Floor of a steel test frame; a dummy trunk stands on it and is photographed from above. Origin: the frame's centre at the board's top, x backward.

- Rests on 25 mm rails at x = ±537.5 and bearers at y = ±200. Screws of 3.9 mm come up 13 mm into it at (±537.5, ±300), (±537.5, ±660) and (±180, ±200).
- Clears four 25 mm square posts at (±537.5, ±62.5) and the legs and end posts, whose inner faces lie at y = ±755; all have weld beads.
- Holds the trunk's anchor by four M6 bolts from below, on a 70 mm square centred at (24, 0); moment up to 32 N m.
- Carries below it a circuit board on a 62 x 42 screw pattern centred at (420, -110), and cable clips at (340, -102) and (485, -102); 2.9 mm screws, up to 11.4 mm deep.
- Twist about x = -30, y = 0 must be readable from the photographs.
- No screw may show on top. One a year.

A flat sheet 1100 x 1500 mm covers the long rails and stops 5 mm short of the legs and end posts, clear of their weld beads. Four notches, 35 wide and 30 deep, give the posts the same 5 mm.

I use 18 mm plywood, cut on a router in two set-ups. It takes tapping screws straight into its underside. Every pilot hole is 14 mm deep, which suits the longest screw and leaves 4 mm of wood under the top face. Pilots are 2.8 mm for the frame screws and 2 mm for the small ones.

The anchor's bolts pass through 6.6 mm holes. If they carried all 32 N m, two of them would pull with 32 / (2 x 0.07) = 229 N each.

For reading twist, 36 lines radiate from x = -30, one every 10°, out to a square of 1000 mm. The router cuts them 1.5 wide and 0.5 deep.

The part in CadQuery (millimetres):

```python
"""Base board. Its top is z = 0."""

import math
import cadquery as cq

TUBE = 25
FRAME_X, FRAME_Y = 1100, 1560
BOARD_T, BOARD_PLAY = 18, 5  # the board keeps clear of the weld beads at legs and posts
RAIL_X = (FRAME_X - TUBE) / 2
POST_GAP = 100
POST_AT = (POST_GAP + TUBE) / 2
LONG_L = FRAME_Y - 2 * TUBE
BEARER_Y = 200
RAIL_SCREWS, BEARER_SCREWS = (-660, -300, 300, 660), (-180, 180)  # from the tube's middle
BOARD_PILOT = 2.8
BOARD_PILOT_DEEP = 14
NOTCH_R = 5
DIAL_X, DIAL_STEP, DIAL_FROM, DIAL_SQUARE = -30, 10, 110, 1000  # the protractor from which twist is read
DIAL_WIDE, DIAL_DEEP = 1.5, 0.5
ANCHOR_X = 24
ANCHOR_PITCH = 70
ANCHOR_HOLE = 6.6
PCB_X = 420
PCB_Y = -110
PCB_L = 70
PCB_W = 50
PCB_EDGE = 4
PCB_PILOT = 2
CLIP_X = {"sensors": 485, "USB": 340}  # clips under the board take a pull on the leads
CLIP_REACH = 8
SIDES = (-1, 1)


def sin(degrees):
    return math.sin(math.radians(degrees))


def cos(degrees):
    return math.cos(math.radians(degrees))


def square_pattern(x, y, wide, long):
    return [(x + i * wide / 2, y + j * long / 2) for i in SIDES for j in SIDES]


BOARD_SCREWS = [(i * RAIL_X, y) for i in SIDES for y in RAIL_SCREWS] + [(x, j * BEARER_Y) for j in SIDES for x in BEARER_SCREWS]
ANCHOR_BOLTS = square_pattern(ANCHOR_X, 0, ANCHOR_PITCH, ANCHOR_PITCH)
PCB_HOLES = square_pattern(0, 0, PCB_L - 2 * PCB_EDGE, PCB_W - 2 * PCB_EDGE)
PCB_SCREWS = [(PCB_X + x, PCB_Y + y) for x, y in PCB_HOLES]
CLIP_SCREWS = [(x, PCB_Y + CLIP_REACH) for x in CLIP_X.values()]


def dial_lines():
    """Start and end of each line of the protractor."""
    lines = []
    for angle in range(0, 360, DIAL_STEP):
        reach = DIAL_SQUARE / 2 / max(abs(cos(angle)), abs(sin(angle)))
        lines.append([(DIAL_X + r * cos(angle), r * sin(angle)) for r in (DIAL_FROM, reach)])
    return lines


NOTCH_W, NOTCH_DEEP, BOARD_L = TUBE + 2 * BOARD_PLAY, TUBE + BOARD_PLAY, LONG_L - 2 * BOARD_PLAY

notches = (
    cq.Workplane("XY")
    .rarray(FRAME_X, 2 * POST_AT, 2, 2)
    .rect(2 * NOTCH_DEEP, NOTCH_W)
    .extrude(-BOARD_T)
    .edges("|Z")
    .fillet(NOTCH_R)
)

dial = cq.Workplane("XY")
for a, b in dial_lines():
    angle = math.degrees(math.atan2(b[1] - a[1], b[0] - a[0]))
    dial = dial.moveTo((a[0] + b[0]) / 2, (a[1] + b[1]) / 2).slot2D(math.dist(a, b) + DIAL_WIDE, DIAL_WIDE, angle)
dial = dial.extrude(-DIAL_DEEP)

board = (
    cq.Workplane("XY")
    .rect(FRAME_X, BOARD_L)
    .pushPoints(ANCHOR_BOLTS)
    .circle(ANCHOR_HOLE / 2)
    .extrude(-BOARD_T)
    .cut(notches)
    .cut(dial)
)
for places, pilot in ((BOARD_SCREWS, BOARD_PILOT), (PCB_SCREWS + CLIP_SCREWS, PCB_PILOT)):
    board = board.cut(
        cq.Workplane("XY", origin=(0, 0, -BOARD_T)).pushPoints(places).circle(pilot / 2).extrude(BOARD_PILOT_DEEP)
    )

result = board
```
